Closes the top of a greased gear case and holds the upper ends of its shafts. Datum: output shaft axis, z = 0 on the joint with the lower case.

- Output shaft bearing, 13 mm outside, 5 wide, z = -1.5 to 3.5. Load: 110 N upward, 46 N sideways from the gears.
- Gear pin, 4 mm, at (20.5, 25.1), ending at z = 5.4.
- Gears: radius 27.6 about the datum, below z = -2.4; radius 22.4 about the pin, up to z = 2.8.
- Worm, 7 mm across, on the joint plane along y at x = 45. Its end bearing, 7 x 3 mm, starts at y = 36.6; thrust 20 N both ways.
- Motor plate, 27 wide, 1.5 thick, from y = 1.5, up to z = 7; it must float 0.3 mm each way. Lips in the lower case stop it toward the motor. The motor's 10 mm boss reaches through it to y = 3.5, and two 5 mm screw heads, at x = 37 and 53, reach y = 5.1.
- Lower case: holes for 2.9 mm screws at (±27, -19.5), (-12, 31), (54.5, 28); 3 mm pegs, 7 high, at (-26, 19), (34, 48.5).
- A circuit board above, underside at z = 11.3, needs support at (17, -22) and (12, 37).
- 50,000 a year.

Two bearing seats, a pin hole and a plate slot must agree with each other, so they all belong in one moulding. I use ABS, parted at the case joint.

The wall is 1.6 mm and follows the gears. Its roof tops out at z = 5.8, but within 29 mm of the output shaft, where the 110 N pushes up, it is 3 mm thick and reaches z = 7.2, 4.1 mm under the board. Taken as a 1.6 mm disc of 28.5 mm radius round the 17 mm collar, it would bear 34 MPa if its rim is clamped and 56 MPa if the rim can tilt; ABS yields near 40 MPa, and ribs only 1.2 mm high don't lower the stress. At 3 mm it bears 10 to 16 MPa. The thick part runs 0.5 mm on to the wall, so that it joins the cap over the gear pin; at 28.5 mm it would leave a gap of 0.1 mm there, too thin for the mould's steel. The bearing sits in a hanging collar against a shoulder; six crush ribs grip its outer ring, so the moulded bore needn't be exact. The pin enters a 4.05 mm hole with a lead-in.

The upper half of the worm bearing's seat has a lip on each side, which holds the thrust both ways. A bridge rises over the motor plate and leaves it 0.3 mm toward the gears. Toward the motor the cover is open, and lips in the lower case stop the plate. The peg holes have 0.1 mm of play and find the cover before the shaft and pin enter. Two posts with 1.7 mm pilots carry the board.

CAD program (FreeCAD, mm):

```python
"""Gear cover A. Carries two posts of the circuit board above. Here the output shaft's axis is at x = 0, y = 74, and the joint with the lower case at z = 40."""

import math
import FreeCAD as App
import Part
from FreeCAD import Vector

PAD_Y = 74  # y of the output shaft's axis
WALL = 2
DRAFT, RIB_DRAFT = 1, 0.6
CLEAR = 3.2
BOSS = 5.8
BOARD_PILOT = 1.7
BOARD_BOSS = 4.6
BOARD_PILOT_L = 5.7
COVER_Z, COVER_T = 27.4, 1.6  # underside and thickness of the lower case's floor; this cover's wall is as thick
DECK = COVER_Z + COVER_T
MODULE = 0.9
WORM_MODULE = 0.7
GEAR_TEETH = 60
PINION_TEETH = 12
WORM_WHEEL_TEETH = 60
WORM_STARTS = 2
WORM_D = 5.6  # at the pitch line
LEAD_ANGLE = math.asin(WORM_STARTS * WORM_MODULE / WORM_D)
WORM_WHEEL_R = WORM_MODULE * WORM_WHEEL_TEETH / math.cos(LEAD_ANGLE) / 2
MOTOR_X, MOTOR_Y, MOTOR_Z = 45, 75.5, 40  # middle of the front face of motor A; the case parts at this height
CLUSTER_X = MOTOR_X - WORM_D / 2 - WORM_WHEEL_R
MESH_ANGLE = math.degrees(math.acos(CLUSTER_X / (MODULE * (GEAR_TEETH + PINION_TEETH) / 2)))
CLUSTER_Y = PAD_Y + CLUSTER_X * math.tan(math.radians(MESH_ANGLE))
CLUSTER_TOP = 42.8
PIN_D = 4
PIN_L = 20
PIN_Z = 25.4
PIN_HOLE = 4.05
PIN_BOSS = 7.6
UPPER = (6, 13, 5, 8.2)
TIP = (3, 7, 3, 4.3)
UPPER_Z = 38.5
TIP_Y = 110.6
SEAT_RIBS = 6
SEAT_TIGHT = 0.2
MOTOR_BOSS = 10
PLATE_T = 1.5
PLATE_HALF = 13.5
PLATE_Z = (DECK + 0.1, 47)
PLATE_PLAY, MOTOR_FLOAT = 0.1, 0.3  # on each side in its slot, across and along the axis: the motor follows the worm and takes none of its thrust
GEAR_ROOM, CLUSTER_ROOM, WORM_ROOM, THROAT = 28.5, 23.2, 4.5, 11.3  # radii and half widths inside a case; the throat holds the motor's screws
CASE_TOP, ROOF_T = 45.8, 3  # top of the thin roof; thickness of the roof round the output shaft, whose bearing pushes up
CASE_SCREWS = [(27, 54.5), (-27, 54.5), (-12, 105), (54.5, 102)]
CASE_EAR_T = 1.8
CASE_PEGS = [(-26, 93), (34, 122.5)]
PEG_D = 3
MAIN_Z = 51.3
MAIN_ON_COVER = [(17, 52), (12, 111)]


def rod(start, way, d, length):
    return Part.makeCylinder(d / 2, length, Vector(*start), Vector(*way))


def pin(at, d, z0, z1):
    return rod((at[0], at[1], min(z0, z1)), (0, 0, 1), d, abs(z1 - z0))


def boss(at, d, tip, root, draft=RIB_DRAFT):
    """A drafted round boss or cored hole: d across at its tip, wider at its root."""
    grow = abs(root - tip) * math.tan(math.radians(draft))
    return Part.makeCone(d / 2, d / 2 + grow, abs(root - tip), Vector(at[0], at[1], tip), Vector(0, 0, root - tip))


def pilot(at, bottom, mouth, d):
    """The cored hole for a tapping screw; it has its size where the screw bites."""
    return boss(at, d - 2 * (abs(mouth - bottom) - 4) * math.tan(math.radians(RIB_DRAFT)), bottom, mouth)


def rib(a, b, tip, root, t, draft=RIB_DRAFT):
    """A drafted rib from a to b, t thick at its tip."""
    grow = 2 * abs(root - tip) * math.tan(math.radians(draft))
    run = Vector(b[0] - a[0], b[1] - a[1], 0)
    length = run.Length
    run.normalize()
    side = Vector(-run.y, run.x, 0)
    wires = []
    for z, more in ((tip, 0), (root, grow)):
        middle = Vector((a[0] + b[0]) / 2, (a[1] + b[1]) / 2, z)
        u, v = run * ((length + more) / 2), side * ((t + more) / 2)
        wires.append(Part.makePolygon([middle - u - v, middle + u - v, middle + u + v, middle - u + v, middle - u - v]))
    return Part.makeLoft(wires, True, True)


def turned(*points, at=(0, 0)):
    """A section of (r, z) corners, revolved about an upright axis."""
    corners = [Vector(r, 0, z) for r, z in points]
    section = Part.Face(Part.makePolygon(corners + corners[:1]))
    return section.revolve(Vector(0, 0, 0), Vector(0, 0, 1), 360).translated(Vector(at[0], at[1], 0))


def polar(r, angle, centre=(0, 0)):
    return centre[0] + r * math.cos(math.radians(angle)), centre[1] + r * math.sin(math.radians(angle))


def bearing_seat(at, d, shoulder, mouth):
    """The room for a bearing: a drafted bore with a lead-in, less the crush ribs that grip the outer ring."""
    way, r = math.copysign(1, mouth - shoulder), d / 2
    bore = turned((0, shoulder), (r + 0.05, shoulder), (r + 0.05 + 0.011 * abs(mouth - shoulder), mouth - way * 0.4), (r + 0.5, mouth), (0, mouth), at=at)
    ribs = [turned((0, shoulder), (0.6, shoulder), (0.6, shoulder + way * 4.2), (0.3, shoulder + way * 4.9), (0, shoulder + way * 4.9), at=polar(r - SEAT_TIGHT / 2 + 0.6, a, at))
            for a in range(0, 360, 360 // SEAT_RIBS)]
    return bore.cut(ribs)


def drafted(corners, z0, z1, draft):
    """A column from z0 up to z1 whose sides lean inwards, with a cone at each concave corner.

    The corners (x, y, centre) run anticlockwise; the side after a corner is an arc about its centre, or straight if that is None.
    """
    axis, up = Vector(0, 0, 1), Vector(0, 0, z1 - z0)
    inset = (z1 - z0) * math.tan(math.radians(draft))
    sides = []  # start, end, centre, and the inward normals at start and end
    for i, (x, y, centre) in enumerate(corners):
        following = corners[(i + 1) % len(corners)]
        p, q = Vector(x, y, z0), Vector(following[0], following[1], z0)
        if centre is None:
            normal = Vector(p.y - q.y, q.x - p.x, 0).normalize()
            sides.append((p, q, None, normal, normal))
        else:
            c = Vector(centre[0], centre[1], z0)
            sides.append((p, q, c, (c - p).normalize(), (c - q).normalize()))

    faces, low, high = [], [], []
    tops = []  # at each corner, the upper end of the side before it and the upper start of the side after it
    for i, (p, q, c, n1, n2) in enumerate(sides):
        before = sides[i - 1][4]
        if before.cross(n1).z > -1e-6:
            point = p + up + (before + n1) * (inset / (1 + before.dot(n1)))
            tops.append((point, point, 0))
        else:
            tops.append((p + up + before * inset, p + up + n1 * inset, math.degrees(before.getAngle(n1))))

    for i, (p, q, c, n1, n2) in enumerate(sides):
        start, turn = tops[i][1:]
        end = tops[(i + 1) % len(tops)][0]
        if turn:
            faces.append(Part.LineSegment(p, start).toShape().revolve(p, axis, turn))
            high.append(Part.Vertex(start).revolve(p, axis, turn))
        if c is None:
            faces.append(Part.Face(Part.makePolygon([p, q, end, start, p])))
            low.append(Part.LineSegment(p, q).toShape())
            high.append(Part.LineSegment(start, end).toShape())
        else:
            sweep = math.degrees(math.atan2(n1.cross(n2).z, n1.dot(n2))) % 360
            faces.append(Part.LineSegment(p, start).toShape().revolve(c, axis, sweep))
            low.append(Part.Vertex(p).revolve(c, axis, sweep))
            high.append(Part.Vertex(start).revolve(c, axis, sweep))
    faces += [Part.Face(Part.Wire(low)), Part.Face(Part.Wire(high))]
    return Part.Solid(Part.Shell(faces))


def case_half(far, outside=False):
    """The upper half of gear case A, drafted from the parting to that height: its room, or its outside."""
    grow, near = COVER_T * outside, MOTOR_Y + PLATE_T + MOTOR_FLOAT
    gear, wheel = (0, PAD_Y), (CLUSTER_X, CLUSTER_Y)
    gear_r, wheel_r = GEAR_ROOM + grow, CLUSTER_ROOM + grow
    worm_x = MOTOR_X + WORM_ROOM + grow
    # the two circles cross at this angle on either side of the line between their centres
    apart = math.hypot(CLUSTER_X, CLUSTER_Y - PAD_Y)
    spread = math.degrees(math.acos((apart ** 2 + gear_r ** 2 - wheel_r ** 2) / (2 * apart * gear_r)))
    left, right = polar(gear_r, MESH_ANGLE + spread, gear), polar(gear_r, MESH_ANGLE - spread, gear)
    if outside:
        front, back, plate_x = MOTOR_Y + MOTOR_FLOAT, TIP_Y + TIP[2] + 2.2, MOTOR_X + PLATE_HALF + PLATE_PLAY + grow
        corners = [(plate_x, front, None), (plate_x, near + grow, None), (worm_x, near + 10.8, None), (worm_x, back, None),
                   (CLUSTER_X + math.sqrt(wheel_r ** 2 - (back - CLUSTER_Y) ** 2), back, wheel), (*left, gear),
                   (math.sqrt(gear_r ** 2 - (front - PAD_Y) ** 2), front, None)]
    else:
        front, back, throat_x = near - 1, TIP_Y - 1.2, MOTOR_X - THROAT
        corners = [(throat_x, front, None), (MOTOR_X + THROAT, front, None), (MOTOR_X + THROAT, near + 2.7, None), (worm_x, near + 9.5, None), (worm_x, back, None),
                   (CLUSTER_X + math.sqrt(wheel_r ** 2 - (back - CLUSTER_Y) ** 2), back, wheel), (*left, gear), (*right, wheel),
                   (throat_x, CLUSTER_Y - math.sqrt(wheel_r ** 2 - (throat_x - CLUSTER_X) ** 2), None)]
    return drafted(corners, MOTOR_Z, far, DRAFT)


def case_lug(at, d, root, tip, room):
    """A drafted column at a screw or peg, drawn out into the case's wall."""
    a = Vector(at[0], at[1], root)
    way = room.distToShape(Part.Vertex(a))[1][0][0] - a
    way.normalize()
    b = a + way * 3
    x, y = -way.y * d / 2, way.x * d / 2
    return drafted([(a.x - x, a.y - y, None), (b.x - x, b.y - y, (b.x, b.y)), (b.x + x, b.y + y, None), (a.x + x, a.y + y, (a.x, a.y))], root, tip, RIB_DRAFT)


def worm_seats(far):
    """The slot for the motor plate, down or up to that height, and the seat whose lips hold the worm's bearing both ways."""
    y = MOTOR_Y + PLATE_T / 2
    return [rib((MOTOR_X - PLATE_HALF - PLATE_PLAY, y), (MOTOR_X + PLATE_HALF + PLATE_PLAY, y), far, MOTOR_Z, PLATE_T + 2 * MOTOR_FLOAT),
            rod((MOTOR_X, MOTOR_Y + PLATE_T, MOTOR_Z), (0, 1, 0), MOTOR_BOSS + 0.6, 1),
            rod((MOTOR_X, TIP_Y - 0.05, MOTOR_Z), (0, 1, 0), TIP[1] - 0.05, TIP[2] + 0.1), rod((MOTOR_X, TIP_Y - 2, MOTOR_Z), (0, 1, 0), TIP[1] - 1.2, TIP[2] + 2.9)]


features = [boss(p, BOARD_BOSS, MAIN_Z, MOTOR_Z) for p in MAIN_ON_COVER]
pilots = [pilot(p, MAIN_Z - BOARD_PILOT_L, MAIN_Z, BOARD_PILOT) for p in MAIN_ON_COVER]

pad, cluster, ceiling, top = (0, PAD_Y), (CLUSTER_X, CLUSTER_Y), CASE_TOP - COVER_T, CASE_TOP - COVER_T + ROOF_T
mouth, shoulder, collar_y = UPPER_Z - 0.4, UPPER_Z + UPPER[2], MOTOR_Y + MOTOR_FLOAT + (PLATE_T + COVER_T) / 2 + 0.1
room = case_half(ceiling)

cover = case_half(CASE_TOP, outside=True)
cover = cover.fuse([case_lug(p, BOSS + 0.6, MOTOR_Z, MOTOR_Z + CASE_EAR_T, room) for p in CASE_SCREWS + CASE_PEGS])
cover = cover.fuse(rib((MOTOR_X - 15, collar_y), (MOTOR_X + 15, collar_y), PLATE_Z[1] + COVER_T, CASE_TOP - 1, PLATE_T + COVER_T - 0.2))  # bridge over the motor plate
# thick roof over the bearing, run into the cap over the pin
cover = cover.fuse([boss(pad, 2 * (GEAR_ROOM + 0.5), top, CASE_TOP - 0.5), pin(cluster, PIN_BOSS, CASE_TOP - 0.5, top)])
cover = cover.fuse(features).removeSplitter()
cover = cover.cut([room, *worm_seats(PLATE_Z[1] + PLATE_PLAY)])
cover = cover.fuse([boss(pad, UPPER[1] + 2 * WALL, mouth, ceiling), pin(cluster, PIN_BOSS, CLUSTER_TOP + 0.2, ceiling)]).removeSplitter()
cover = cover.cut([bearing_seat(pad, UPPER[1], shoulder, mouth), boss(pad, UPPER[1] - 2.4, ceiling, shoulder, 3)])
cover = cover.cut(turned((0, CLUSTER_TOP), (PIN_D / 2 + 0.6, CLUSTER_TOP), (PIN_HOLE / 2, CLUSTER_TOP + 0.6), (PIN_HOLE / 2, PIN_Z + PIN_L + 0.3), (0, PIN_Z + PIN_L + 0.3), at=cluster))
cover = cover.cut([*pilots, *(pin(p, CLEAR, MOTOR_Z, CASE_TOP) for p in CASE_SCREWS), *(pin(p, PEG_D + 0.1, MOTOR_Z, CASE_TOP) for p in CASE_PEGS)])

result = cover.removeSplitter()
Part.show(result)
```
